Inside the lift-out water tanks of a cleaning dock, upright pipes lead from ports in the floor to the air space at the top; one is a vent and overflow, one brings dirty water in, and one draws air out. Each stands in an ABS socket 6.5 mm deep, which narrows from 12.14 mm at its mouth to 12.03 mm at its floor, over a 7 mm port, and on two of them a ring float with a 12.6 mm bore must slide freely; the tank is 191 mm deep from its inner floor to its rim, has a mean area of 191 cm², and must hold at least 3.4 L below the pipe's mouth. The dock needs three, so 150,000 a year, in contact with tap water and floor cleaner.

Holding 3.4 L over 191 cm² takes 178 mm of depth, and the rim is at 191 mm. A length of 185 mm gives 3.5 L and leaves 6 mm below the rim for air and overflow.

I saw the pipe from 12 mm PVC tube. A moulded one would need a core some twenty times as long as its width, and draft that spoils the float's fit. Extruded tube is parallel, so the float keeps 0.3 mm of play all round at every height. The outside also fits the socket, with 0.14 mm at the mouth and 0.03 mm at the floor for solvent cement, which bonds PVC to ABS. A tube 0.1 mm over size would jam some 4 mm short of the floor, so I order it at 12 mm with no plus tolerance. The 1.5 mm wall leaves a 9 mm bore, wider than the 7 mm port, so the pipe is never the throttle. Both ends are plain square cuts, and all three uses share one length.

The part in CadQuery (millimetres):

```python
"""Standpipe."""

import cadquery as cq

PIPE_D = 12


def washer(outer, inner, thickness):
    return cq.Workplane("XY").circle(outer / 2).circle(inner / 2).extrude(thickness)


PIPE_L = 185


def make_standpipe():
    return washer(PIPE_D, PIPE_D - 3, PIPE_L)


result = make_standpipe()
```
